An aluminium mast, 110 x 100 mm in section, stands on a welded steel frame and carries a camera. This part joins the two. The datum is the mast's axis, x across and y fore and aft.

The mast's lower end has four M8 threads at (±44, ±30), 24 mm deep. The frame offers a 12 mm steel plate, 188 mm square, with M10 threads at (±76, 0) and (±76, ±72), and two 8 mm dowels at (0, ±76) that stand 12 mm proud.

Requirements:
- carry 300 N m from someone pushing at the top of the mast, in any direction;
- let the mast be lowered on and bolted from above, with this part already on it;
- put the mast back in the same place after service;
- stay within 210 mm square about the mast's axis, since the cabinet's rear panel stands 105 mm behind it;
- 120 pieces a year, indoors, inside a cabinet.

The mast's screws have to go in from below and the frame's bolts from above, so the part is a plate that is wider than the mast. I make it 200 x 200 x 15 mm in S235, laser-cut, with all holes drilled in one jig and then zinc plated.

300 N m over 80 mm puts 1.9 kN on each of two M8 screws. Across the 44 mm to the nearest M10 bolt, on a strip 50 mm wide, that bends the plate to about 45 MPa. The thickness also buries the M8 countersunk heads, which must not touch the frame, and takes the dowels' full 12 mm.

The six M10 holes are 11 mm. Their heads, 16 mm across, clear the mast's sides by 13 mm. The dowel holes are 8.1 mm, so the mast drops on easily and still returns to within 0.1 mm.

The model, in build123d:

```python
"""Mast foot."""

from build123d import *

DOWN = (Align.CENTER, Align.CENTER, Align.MAX)
PX = (1, 0, 0)
PZ = (0, 0, 1)
NZ = (0, 0, -1)
CLEAR = {3: 3.4, 4: 4.5, 5: 5.5, 6: 6.6, 8: 9, 10: 11}
SINK = 2.24  # head of an ISO 10642 screw over its thread


def grid(dx, dy, x=0, y=0):
    """Four points at the corners of dx by dy, about (x, y)."""
    return [(x + i * dx / 2, y + j * dy / 2) for i in (-1, 1) for j in (-1, 1)]


def facing(point, way, x=None):
    """A place at point whose z points along way."""
    return Location(Plane(origin=point, x_dir=x, z_dir=way))


def on(points, z, way=PZ):
    """Places on the level z."""
    return [facing((x, y, z), way, PX) for x, y in points]


MAST_PORTS = grid(88, 60)
FOOT = 200
FOOT_T = 15
FOOT_BOLTS, FOOT_DOWELS, FOOT_DOWEL = [(x, y) for x in (-76, 76) for y in (-72, 0, 72)], [(0, -76), (0, 76)], 8


def holes(places, d, depth):
    with Locations(*places):
        Cylinder(d / 2, depth, align=DOWN, mode=Mode.SUBTRACT)


def countersunk(places, d, depth):
    holes(places, CLEAR[d], depth)
    with Locations(*places):
        Cone(CLEAR[d] / 2, SINK * d / 2, (SINK * d - CLEAR[d]) / 2, align=DOWN, mode=Mode.SUBTRACT)


def plate(size, corner=2, at=(0, 0, 0), mode=Mode.ADD):
    with BuildSketch(Plane(origin=at), mode=Mode.PRIVATE) as outline:
        RectangleRounded(size[0], size[1], corner)
    extrude(outline.sketch, size[2], mode=mode)


with BuildPart() as foot:
    plate((FOOT, FOOT, FOOT_T), 8)
    holes(on(FOOT_BOLTS, FOOT_T), CLEAR[10], FOOT_T)
    holes(on(FOOT_DOWELS, FOOT_T), FOOT_DOWEL + 0.1, FOOT_T)
    countersunk(on(MAST_PORTS, 0, NZ), 8, FOOT_T)

result = foot.part
```
